Dust must stay out of the supply port of a robot joint when no cable is plugged in.

The port is a 28 x 7.8 mm opening with 2 mm corners in a 1.6 mm aluminium wall. Around it the outer face has a 34 x 4.4 mm recess, 1 mm deep, also with 2 mm corners, centred 1.7 mm above the port's centre. Behind the wall stand two sockets, each 13.2 x 5.2 mm, centred 6.9 mm either side of the port's centre. Their tops are 0.2 mm behind the wall's inner face.

The plug goes in and comes out by hand, without a tool, and must not stand proud of the wall. In the last joint of a chain only one socket is used, and the other should stay covered. Annual need: 1,000.

Hand fitting and a dust seal ask for a soft part that grips by its own stretch, so it is pressed in silicone.

The body is 28.4 x 8.2 mm, squeezed 0.2 mm on every side of the port. It sits 0.3 mm below the outer face and is 1.3 mm thick, so it ends level with the wall's inner face. Two ribs behind it carry barbs that reach 0.4 mm past the port's edge as moulded. The squeeze on the body draws them in by up to 0.2 mm, so about 0.2 mm catches behind the wall. The ribs stand 2.9 mm off the centre line, and about 2.7 mm once drawn in, which clears the sockets' 2.6 mm half height. Their outer edges are bevelled to lead in.

Wings in the recess stop the plug from being pushed through. One is 1.5 mm short and bevelled underneath, which makes room for a fingernail.

A 1 mm slot across the middle leaves a 0.5 mm skin. The plug tears there, and one half stays over the unused socket.

The part in build123d (millimetres):

```python
"""Port plug. Dust plug over the sockets, with two barbs behind the cover's wall; z = 0 at its outer face."""

from build123d import *

EDGE = 0.2
PORT_W, PORT_H, PORT_Y, PORT_R = 28, 7.8, 16.6, 2
WING_W, WING_H, WING_DEPTH = 34, 4.4, 1
PLUG_SINK, PLUG_T, PLUG_GRIP = 0.3, 1.3, 0.2
PLUG_RIB_W, PLUG_RIB_T, PLUG_RIB_H, BARB = 22, 1, 1.2, 0.4
NAIL_GAP, NAIL_UNDERCUT = 1.5, 0.4  # one wing is short and bevelled underneath, for a fingernail
TEAR_W, TEAR_SKIN = 1, 0.5  # the plug tears in two, so that a half can stay over the spare socket of a chain's last joint
UP = (Align.CENTER, Align.CENTER, Align.MIN)
WING_Y = PORT_Y + (PORT_H - WING_H) / 2

wing_t, wing_root, wing_tip = WING_DEPTH - PLUG_SINK, -PORT_W / 2 - PLUG_GRIP, -WING_W / 2 + EDGE + NAIL_GAP
with BuildPart() as plug:
    with BuildSketch():
        RectangleRounded(PORT_W + 2 * PLUG_GRIP, PORT_H + 2 * PLUG_GRIP, PORT_R + PLUG_GRIP)
    extrude(amount=PLUG_T)
    with BuildSketch():
        with Locations((NAIL_GAP / 2, WING_Y - PORT_Y)):
            RectangleRounded(WING_W - 2 * EDGE - NAIL_GAP, WING_H - 2 * EDGE, PORT_R - EDGE)
    extrude(amount=wing_t)
    with BuildSketch(Plane.XZ):
        Polygon((wing_tip, wing_t - NAIL_UNDERCUT), (wing_root, wing_t), (wing_tip, wing_t), align=None)
    extrude(amount=PORT_H, both=True, mode=Mode.SUBTRACT)
    with BuildSketch(Plane.XY.offset(PLUG_T)):
        Rectangle(PLUG_RIB_W, PORT_H + 2 * BARB)
        Rectangle(PLUG_RIB_W, PORT_H - 2 * PLUG_RIB_T, mode=Mode.SUBTRACT)
    extrude(amount=PLUG_RIB_H)
    tips = plug.edges().filter_by(Axis.X).group_by(Axis.Z)[-1].sort_by(Axis.Y)
    chamfer([tips[0], tips[-1]], 2 * BARB)
    with Locations((0, 0, TEAR_SKIN)):
        Box(TEAR_W, 2 * PORT_H, PLUG_T + PLUG_RIB_H, align=UP, mode=Mode.SUBTRACT)

result = plug.part
```
